- Joins three things in a cryopump: the helium cylinder, the vacuum vessel above and the drive below. The drive must come off with the vessel left closed.
- Datum: the lower face, on the cylinder's axis.
- Cylinder: 304L tube, 48 mm outside, 45 mm bore, joined helium-tight; its end stands at +10 mm.
- Drive: a 44.95 mm spigot enters 8 mm. Its O-ring measures 46 mm when free. Four M5 screws at x = -27, y = ±31 and x = 32, y = ±41 reach up to +8 mm. Its top plate covers y = ±46 mm.
- Vessel base: underside at +9 mm, bore 64 mm, O-ring rebate 71 mm wide and 1.9 mm deep. Four M5 threads on 122 mm, at ±62° and ±118° from x.
- Helium at 25 bar at most pushes drive and cylinder apart with 3,980 N.
- 300 a year.

Two seals and a brazed joint share this flange, so it is turned from 304L, which expands with the tube in the furnace.

**Cylinder.** The socket is 48.1 mm, for a 0.05 mm braze gap, and 10 mm deep. The braze carries 3,980 N / (π x 48 x 10 mm²) = 2.6 MPa.

**Drive.** The 45 mm bore opens to 46 mm at its mouth, the O-ring's free size, so the ring isn't cut on entry. The 9 mm plate gives each drive screw 8 mm of thread for about 1,000 N. These threads go right through, which is harmless: they lie at least 3 mm outside the vessel's O-ring rebate.

**Vessel.** A 63.8 mm spigot, 3 mm high, centres the base and backs its O-ring. The cone above it guides the base on. Separate 5.5 mm holes take the vessel's screws, outside the drive's top plate, so the vessel stays bolted when the drive is removed. The outside diameter is 134 mm.

The part in OpenSCAD (millimetres):

```openscad
// Warm flange.

$fn = 192;

CLEAR_5 = 5.5;
BRAZE = 0.1;
eps = 0.01;

function on_circle(d, count, start = 0) =
    [for (i = [0 : count - 1])
        let (a = start + 360 * i / count)
        [d / 2 * cos(a), d / 2 * sin(a)]];

HEAD_SCREWS = [for (p = [[-27, 31], [32, 41]], s = [1, -1]) [p[0], s * p[1]]];
BORE_1 = 45;
TUBE_1 = 48;
WARM_D = 134;
WARM_T = 9;
WARM_SEAT = 10;
WARM_H = 20;
WARM_SCREWS = concat(on_circle(122, 2, 62), on_circle(122, 2, -62));
BASE_BORE = 64;

module bore(d, start, end, at = [[0, 0]]) {
    for (p = at)
        translate([p[0], p[1], start - eps])
            cylinder(d = d, h = end - start + 2 * eps);
}

// Revolves an outline of [diameter, z].
module turned(outline) {
    rotate_extrude()
        polygon([for (p = outline) [p[0] / 2, p[1]]]);
}

module flange() {
    difference() {
        turned([
            [BORE_1 + 1, 0],
            [WARM_D - 1, 0],
            [WARM_D, 0.5],
            [WARM_D, WARM_T],
            [BASE_BORE - 0.2, WARM_T],
            [BASE_BORE - 0.2, WARM_T + 3],
            [TUBE_1 + 5, WARM_H],
            [TUBE_1 + BRAZE, WARM_H],
            [TUBE_1 + BRAZE, WARM_SEAT],
            [BORE_1, WARM_SEAT],
            [BORE_1, 1.5]
        ]);
        bore(CLEAR_5, 0, WARM_T, WARM_SCREWS);
        bore(5, 0, WARM_T, HEAD_SCREWS);
    }
}

flange();
```
